Design the lower anchor of the gas spring that balances a machine's lid. The spring pushes down on it with 600 N, and up to 700 N when compressed.

The spring ends in an eye: 10 mm thick, 16 mm across, for an 8 mm pin. The pin's axis is level and lies 37 mm in front of an upright aluminium column, parallel to its face. That face is 50 mm wide, and the column can be drilled and tapped wherever you like. The eye is centred across that width. As the lid opens, the spring leans from upright to 6° toward the column. It is dry inside the cabinet. One per machine, 60 machines a year.

The load is almost straight down, 37 mm in front of its support, so the part is a short bracket with a tall foot. It is milled from 6061.

Two ears, 6.5 mm thick, hold the pin on both sides of an 11 mm slot, which gives the 10 mm eye half a millimetre each way. At the pin the stress is 700 / (2 × 6.5 × 8) = 6.7 MPa. The slot is open above and below and ends 14 mm behind the pin's axis. That leaves 6 mm behind the eye, so the spring can lean.

Behind the slot the arm is solid, 24 × 20 mm. Where it meets the foot, 700 N × 29 mm over 1,600 mm³ is 13 MPa.

The foot is 58 mm high and 8 mm thick, with two M6 holes 44 mm apart. That spacing clears the screw heads from the arm's 6 mm fillets, and keeps the upper screw's pull to about 500 N.

CAD program (OpenSCAD, mm):

```openscad
// Strut clevis.

$fn = 96;

COLUMN_U = 305;
STRUT_FOOT_U = 268;
STRUT_PIN_D = 8;
EYE_GAP = 11;
CLEVIS_W = 24;
CLEVIS_H = 58;
CLEVIS_T = 8;
CLEVIS_SCREWS = 44;
CLEVIS_EAR = 10;
CLEVIS_THROAT = 14;
CLEVIS_ROOT = 4;
CLEVIS_FILLET = 6;
CLEAR = 6.6;  // M6 screws
eps = 0.01;

back = COLUMN_U - STRUT_FOOT_U;

// Side view: the ear and its arm, rounded into the foot plate.
module profile() {
    difference() {
        union() {
            circle(CLEVIS_EAR);
            offset(r = -CLEVIS_FILLET) offset(delta = CLEVIS_FILLET) union() {
                translate([0, -CLEVIS_EAR]) square([back, 2 * CLEVIS_EAR]);
                translate([back - CLEVIS_T, -CLEVIS_H / 2]) square([CLEVIS_T, CLEVIS_H]);
            }
        }
        circle(d = STRUT_PIN_D);
    }
}

// The gap for the strut's eye, with a rounded root.
module throat() {
    linear_extrude(2 * CLEVIS_H, center = true)
        offset(r = CLEVIS_ROOT) offset(delta = -CLEVIS_ROOT)
            translate([-back, -EYE_GAP / 2]) square([back + CLEVIS_THROAT, EYE_GAP]);
}

module clevis() {
    difference() {
        rotate([90, 0, 0]) linear_extrude(CLEVIS_W, center = true) profile();
        throat();
        for (side = [-1, 1])
            translate([back - CLEVIS_T - eps, 0, side * CLEVIS_SCREWS / 2])
                rotate([0, 90, 0]) cylinder(d = CLEAR, h = CLEVIS_T + 2 * eps);
    }
}

clevis();
```
